The door opening of a wafer machine has a bright metal surround, and this is its right-hand upright. Heights are from the floor. Its top carries the end of a header 40 mm deep, whose underside is at 1,580 mm and which runs 20 mm past the end of the sill. The sill, 40 mm square, meets the upright's inner face from 836 to 876 mm and is all that holds it below. The upright goes on down to 744 mm to cover the edge of the table. People lean on it: allow 100 N at the top in any level direction. It is wiped with alcohol in a clean room. Ten are needed a year.

The header and sill fix the outline at 20 x 40 mm, and the two heights fix the length at 1,580 − 744 = 836 mm. What is left is the section. A solid bar would weigh 5.3 kg; a rectangular tube with 2 mm walls weighs about 1.4 kg and looks the same.

The tube is strong enough. A push of 100 N acts 704 mm above the sill, giving 70 N·m. That is about 34 MPa fore and aft and 51 MPa sideways, even if the header gives no help.

I use 304 stainless because it stands the wiping without paint that could chip. The piece is sawn square at both ends from stock tube and has no holes: it is welded to the sill and the header, and the header closes its top.

The model, in FreeCAD:

```python
"""Right jamb. Origin in the middle of its foot, 744 above the floor; z upward, y fore and aft."""

import FreeCAD as App
import Part
from FreeCAD import Vector

JAMB_W, SURROUND_DEEP, SURROUND_WALL, SURROUND_TOP, JAMB_FOOT_Z = 20, 40, 2, 1600, 744


def pad(w, h, start, end, r):
    box = Part.makeBox(w, h, end - start, Vector(-w / 2, -h / 2, start))
    uprights = [e for e in box.Edges if e.BoundBox.ZLength > (end - start) / 2]
    return box.makeFillet(r, uprights)


def box_tube(w, h, wall, start, end):
    outer = pad(w, h, start, end, 1.5 * wall)
    inner = pad(w - 2 * wall, h - 2 * wall, start, end, wall / 2)
    return outer.cut(inner)


w = JAMB_W
h = SURROUND_DEEP
wall = SURROUND_WALL
length = SURROUND_TOP - JAMB_W - JAMB_FOOT_Z

result = box_tube(w, h, wall, 0, length)
Part.show(result)
```
